We need a cross rib for a welded box beam, 240 a year. It keeps the box square, and two of the four in each beam also stand at the edges of the pads that carry a slide. There each takes up to 4 kN up or down. The pads lie on top of the box and end 64.5 mm behind the front wall's inner face.

Measure from the inside lower front corner of the box. The inside is 142 mm deep and 220 mm high. The two rear corners are folded with an inside radius of 2.5 mm. The front wall is 4 mm thick and goes on last, so the rib can only be welded to it from outside, through two slots 4.2 x 31 mm, centred 57.5 and 167.5 mm up.

A cable bundle runs along the beam, 69.5 mm back and 43.5 mm up. It passes three of the four ribs, each time in a push-in grommet for a 44 mm hole. Weight matters, as the beam is a cantilever.

The rib has to fill the box, reach two slots and let the cables by. I cut it from 2.5 mm S235 by laser; it needs no fold.

The outline is the full 142 x 220 mm, with its two rear corners rounded to 3.5 mm so they clear the folds. Two tabs, 30 mm wide, reach 2 mm into the front wall's slots. The other half of the wall's thickness stays free for the plug weld.

The cable hole is 44 mm for the grommet. Above it a 90 mm hole takes out 125 g and leaves 27 mm of metal between the two. The pads end over that hole, so the load lands on the front half of the rib. If the 24.5 mm of metal in front of the hole takes all of it, 4 kN gives 4,000 / (24.5 x 2.5) = 65 MPa. The 37.5 mm strip above the hole also bends. Taken as a beam with free ends and the load in its middle, it sees 4,000 x 90 / 4 = 90,000 N mm on 2.5 x 37.5² / 6 = 586 mm³, or 154 MPa. This steel yields at 235 MPa, so the hole can stay.

CAD program (FreeCAD, mm):

```python
"""Beam rib. Y points back and z up; the inside lower front corner of the box is at y = 5.5, z = 2.5."""

import FreeCAD as App
import Part
from FreeCAD import Vector

WALL = 4
SKIN = 1.5
LARGE_BUSH = 44
BEAM_D = 150
BEAM_H = 225
CHANNEL_T = 2.5
WEB_Y = SKIN + WALL
RIB_TAB_Z = (60, 170)
RIB_TAB = 30
LOOM_Y = BEAM_D / 2
LOOM_Z = 46


def rect(y0, y1, z0, z1):
    return Part.makeBox(CHANNEL_T, y1 - y0, z1 - z0, Vector(0, y0, z0))


def disc(y, z, d):
    return Part.makeCylinder(d / 2, CHANNEL_T + 2, Vector(-1, y, z), Vector(1, 0, 0))


def beam_inside():
    back = BEAM_D - CHANNEL_T
    plate = rect(WEB_Y, back, CHANNEL_T, BEAM_H - CHANNEL_T)
    corners = [
        e for e in plate.Edges
        if abs(e.CenterOfMass.y - back) < 1e-4 and abs(e.Length - CHANNEL_T) < 1e-4
    ]
    return plate.makeFillet(CHANNEL_T + 1, corners)


tabs = [rect(WEB_Y - WALL / 2, WEB_Y, z - RIB_TAB / 2, z + RIB_TAB / 2) for z in RIB_TAB_Z]
rib = beam_inside().multiFuse(tabs).removeSplitter()
rib = rib.cut(disc(LOOM_Y, LOOM_Z, LARGE_BUSH))
rib = rib.cut(disc(BEAM_D / 2, 140, 90))

result = rib
Part.show(result)
```
